Two of these beams carry the foot of a sorting robot under the top plate of its steel stand. Each lies with its centreline 262 mm to one side of the plate's centre, its top against the plate's underside, and ends against two facing frame rails 1420 mm apart, which are 120 mm deep and start at the same level; the frame's posts and rails are 120 × 120 × 6 square tube. With the arm stretched out sideways one beam is pressed down with 37 kN and the other lifted with 24 kN, through bolts 212 and 312 mm each side of the beam's middle and 50 mm off its centreline; 240 beams are needed a year.

The load is bending over a 1420 span. Half of 37 kN on each side, at a mean distance of 710 − 262 = 448 mm from the rail, gives 8.3 kNm.

The frame's own 120 × 120 × 6 tube has a section modulus of about 94 cm³, so the stress is 88 N/mm² against a yield of 235. A lighter section would save a little steel but add a second bar size to the store, so I keep the same one in S235.

The width also suits the bolts. They press 50 mm off the centreline, and the tube's side walls stand 54 to 60 mm off it, so the load goes almost straight into the walls.

The beam is sawn square to 1420 and welded to both rails and to the plate. It needs no holes. Paint follows once the frame is welded.

The part in CadQuery (millimetres):

```python
"""Cross beam."""

import cadquery as cq

PED_W = 1660
POST, POST_WALL, POST_R = 120, 6, 12  # square tube
SPAN = PED_W - 2 * POST
BORE = POST - 2 * POST_WALL

outer = cq.Workplane("YZ").rect(POST, POST).extrude(SPAN / 2, both=True).edges("|X").fillet(POST_R)
inner = cq.Workplane("YZ").rect(BORE, BORE).extrude(SPAN / 2, both=True).edges("|X").fillet(POST_R - POST_WALL)

result = outer.cut(inner)
```
